- Links a plastic lead nut to the carriage above it. 100 a year.
- Datum: the screw's axis, and the face where the nut's flange rests; depth counts from that face toward the drive.
- Nut: body 19 across, running through the bracket. Flange 41 wide, with flats 12.5 above and below the axis and two 5.1 holes at ±14.3, level with the axis, for M4 screws.
- The nut is already on the screw when carriage and bracket come down over it. It must then float 0.5 mm each way until its screws are tightened.
- Carriage: a socket 38 wide, from 0.85 to 11.85 deep, corner radius 4.5, roof 19.5 above the axis. Two M6 screws come through the roof at ±13.3, 6.35 deep. Around the socket the carriage is 13.4 above the axis.
- The base's floor is 13.6 below the axis.
- Thrust: 670 N both ways along the screw. It must stand square to it.

The bracket comes down over a nut already in place, so it is a fork. The gap is 20 mm wide for the 19 mm body, which gives the 0.5 mm float, and its mouth is chamfered. Two M4 threads, level with the axis, take the flange.

On top, a tenon of 37.4 x 10.8 mm sits in the socket with 0.2 mm of play along the screw. That play lies on the drive side, so the tenon can be pushed against the far wall and stands square. The thrust acts 19.5 mm below the roof and tips the tenon with 13 N m. Over the 4.8 mm from screw to tenon edge that is 2.7 kN, against about 13 kN from two M6 screws at 8 N m.

It is milled from 6061-T6, 12.7 mm thick, anodised, and clears the floor by 1.1 mm. The tenon is cut with the flange's seat against the fixed jaw, which keeps the two parallel.

CAD program (CadQuery, mm):

```python
"""Nut bracket. About the screw's axis; the nut's flange lies on z = 0. Its fork comes down over the nut with the carriage."""

import cadquery as cq

PITCH = {2.5: 0.45, 3: 0.5, 4: 0.7, 5: 0.8, 6: 1.0, 10: 1.0}  # ISO threads; M10 is a fine one
INSERT_D = 9.6
INSERT_PITCH = 1.25
INSERT_DRILL = 8.35
LEAD_IN = 0.5
HANGER_M = 6
HANGER_X = 13.3
POCKET_R = 4.5
SOCKET_L = 11
TENON_W = 37.4
TENON_PLAY = 0.2
NUT_M = 4
NUT_CIRCLE = 28.6
NUT_FLAT = 12.5
FORK_W = 20
BRACKET_W, BRACKET_T, BRACKET_TOP, BRACKET_CORNER, FORK_LEAD_IN, HANGER_THREAD = 38, 12.7, 19.5, 2, 1, 12
SIDES = (-1, 1)
NUT_SCREWS = [(side * NUT_CIRCLE / 2, 0) for side in SIDES]  # level with the screw, so that a key reaches them under the carriage


def tap_drill(m):
    return INSERT_DRILL if m == INSERT_D else round(m - PITCH[m], 2)


def drill_depth(m, thread):
    """How deep the tap drill goes at full diameter under a blind thread."""
    return thread + 2.5 * PITCH.get(m, INSERT_PITCH)


fork_mouth = cq.selectors.BoxSelector(
    (-FORK_W / 2 - 1, -NUT_FLAT - 1, 0), (FORK_W / 2 + 1, -NUT_FLAT + 1, BRACKET_T)
)
fork = (
    cq.Workplane("XY")
    .rect(BRACKET_W, 2 * NUT_FLAT)
    .extrude(BRACKET_T)
    .edges("|Z and <Y")
    .chamfer(BRACKET_CORNER)
    .moveTo(0, -NUT_FLAT)
    .slot2D(2 * NUT_FLAT + FORK_W, FORK_W, 90)
    .cutThruAll()
    .edges("|Z")
    .edges(fork_mouth)
    .chamfer(FORK_LEAD_IN)
    .pushPoints(NUT_SCREWS)
    .circle(NUT_M / 2)
    .cutThruAll()
)

top = cq.Plane(origin=(0, BRACKET_TOP, BRACKET_T / 2), xDir=(1, 0, 0), normal=(0, 1, 0))
tenon = (
    cq.Workplane(top)
    .center(0, TENON_PLAY / 2)  # all its play lies on the side away from the flange
    .rect(TENON_W, SOCKET_L - TENON_PLAY)
    .extrude(NUT_FLAT - BRACKET_TOP)
    .edges("|Y")
    .fillet(POCKET_R)
    .faces(">Y")
    .chamfer(LEAD_IN)
)

result = (
    fork.union(tenon)
    .copyWorkplane(cq.Workplane(top))
    .pushPoints([(side * HANGER_X, 0) for side in SIDES])
    .cboreHole(tap_drill(HANGER_M), HANGER_M, HANGER_THREAD, drill_depth(HANGER_M, HANGER_THREAD))
)
```
